A pedal's heel plate stands on the floor and must not skate. Design what goes between them. Positions are from the hinge pin's axis, y toward the toe.

- The plate's hollow underside is 72 mm wide from y -60 to -8. A nose 51 mm wide continues to y 7, and meets the wider part in two sharp inner corners.
- A screw head, 7.6 mm across, stands 0.4 mm below the underside at y -46.5. It must not touch the floor.
- A tie wire leaves the plate 5 mm above its underside. It runs level to holes 7 mm above the floor.
- The foot pushes forward and down on hard stage floors, sometimes wet.
- It must stay on when the pedal is folded and carried.
- 10,000 a year.

The wire fixes the thickness: 7 mm at the holes less 5 mm at the plate leaves 2 mm. Rubber sheet of that thickness, cut with a steel-rule die and glued on, gives grip with no mould to pay for.

The outline follows the plate, mostly 0.5 mm inside its edge, so the rubber does not show or catch and peel. The outer corners have a 3.5 mm radius for the same reason, and because a bent steel rule cannot make a sharp one. At the two inner corners beside the nose, though, a radius adds rubber: 3.5 mm would stand 0.7 mm outside the plate's edge, where it can catch. Those two have a 1 mm radius, which stays 0.3 mm inside.

The sheet is left whole across the plate's hollow. It is then one plain piece to lay and glue, not a thin frame. Only the rubber under the casting's rims is glued and pressed to the floor; the middle has nothing behind it and adds hardly any grip.

The single hole is 10 mm across and sits round the screw head with 1.2 mm to spare on each side. The head ends 1.6 mm above the floor.

The part in OpenSCAD (millimetres):

```openscad
// Heel sole.

$fn = 96;

SOLE_T = 2;
SOLE_INSET = 0.5;
SOLE_CORNER = 3.5;
SOLE_INNER_CORNER = 1;  // beside the nose, where the plate's own corner is sharp
SOLE_HOLE = 10;
BOARD_T = 6;
HEEL_HALF = 36;
HEEL_BACK = -60;
HEEL_FRONT = -8;
KNUCKLE_HALF = 25;
STAY_AT = -46.5;

// An outline from its right half.
function mirrored(points) =
    concat(points, [for (i = [len(points) - 1 : -1 : 0]) [-points[i][0], points[i][1]]]);

HEEL_SOLE = mirrored([
    [HEEL_HALF - SOLE_INSET, HEEL_BACK + SOLE_INSET],
    [HEEL_HALF - SOLE_INSET, HEEL_FRONT - SOLE_INSET],
    [KNUCKLE_HALF, HEEL_FRONT - SOLE_INSET],
    [KNUCKLE_HALF, BOARD_T]
]);

module sole() {
    linear_extrude(SOLE_T)
        difference() {
            offset(r = SOLE_CORNER) offset(delta = -SOLE_CORNER)
                offset(r = -SOLE_INNER_CORNER) offset(delta = SOLE_INNER_CORNER)
                    polygon(HEEL_SOLE);
            translate([0, STAY_AT])
                circle(d = SOLE_HOLE);
        }
}

sole();
```
